The arm of a surgical microscope turns on a hollow upright shaft. This piece carries the arm's root block above the shaft's flange. Heights are from the flange's face, on the shaft's axis.
- Below: flange 100 mm across, with a centring pilot 39.9 mm in diameter and 3 mm high.
- Above: the block's underside at 46 mm, with a centring recess 30 mm in diameter and 4 mm deep.
- Four M8 screws pass from flange to block on a 64 mm circle, at 45° to the arm.
- A cable bundle needs a way 22 mm wide up the middle.
- It bears 240 N m of bending and 350 N of weight.
- A cover surrounds it with a 106 mm opening; the piece shows there and is wiped with disinfectant.
- 200 a year.

Stiffness and true faces matter here, not strength. A body 104 mm across with a 22 mm bore has a section modulus of 110 cm³, so 240 N m gives only about 2 MPa. That allows aluminium: 1.0 kg, where steel would weigh 2.8 kg at the top of a stand.

All the fits are round, so it is turned from a sawn slug and then drilled with four 9 mm holes. The diameter hides the flange's edge by 2 mm and leaves 1 mm to the cover all round.

The lower recess is 40 mm wide and 4 mm deep, 1 mm deeper than the pilot. The upper spigot, 29.9 mm in diameter, is 3 mm high in its 4 mm recess. Neither bottoms, so the broad flat faces take the bending. The outer edges have 1 mm chamfers. So do the bore's two edges: the cable bundle twists in it as the arm turns, and would chafe on sharp ones. Powder coat covers the outer wall and its chamfers. The fits and both flat end faces are masked: coat between clamped faces is uneven and creeps, which would tilt the arm and slacken the screws.

The part in CadQuery (millimetres):

```python
"""Shoulder neck."""

import math
import cadquery as cq

CLEAR = {2: 2.4, 2.5: 2.9, 3: 3.4, 4: 4.5, 5: 5.5, 6: 6.6, 8: 9, 10: 11}


def ring(radius, count, first=0, centre=(0, 0)):
    """Evenly spaced points on a circle."""
    return [(centre[0] + radius * math.cos(a), centre[1] + radius * math.sin(a)) for a in (math.radians(first + 360 * k / count) for k in range(count))]


SHAFT_PILOT = 40
SHAFT_BORE = 22
SHAFT_BOLTS = ring(32, 4, 45)
NECK_D, NECK_HIGH = 104, 46


def turned(profile):
    """A profile of (diameter, z), revolved about z."""
    return cq.Workplane("XZ").polyline([(d / 2, z) for d, z in profile]).close().revolve(360, (0, 0, 0), (0, 1, 0))


SHOULDER_NECK = [(SHAFT_BORE + 2, 4), (SHAFT_PILOT, 4), (SHAFT_PILOT, 0.5), (SHAFT_PILOT + 1, 0), (NECK_D - 2, 0), (NECK_D, 1), (NECK_D, NECK_HIGH - 1), (NECK_D - 2, NECK_HIGH), (29.9, NECK_HIGH), (29.9, NECK_HIGH + 2.5), (28.9, NECK_HIGH + 3), (SHAFT_BORE + 2, NECK_HIGH + 3), (SHAFT_BORE, NECK_HIGH + 2), (SHAFT_BORE, 5)]  # the bore is chamfered at both ends for the cable bundle

holes = cq.Workplane("XY").pushPoints(SHAFT_BOLTS).circle(CLEAR[8] / 2).extrude(NECK_HIGH)
neck = turned(SHOULDER_NECK).cut(holes)

result = neck
```
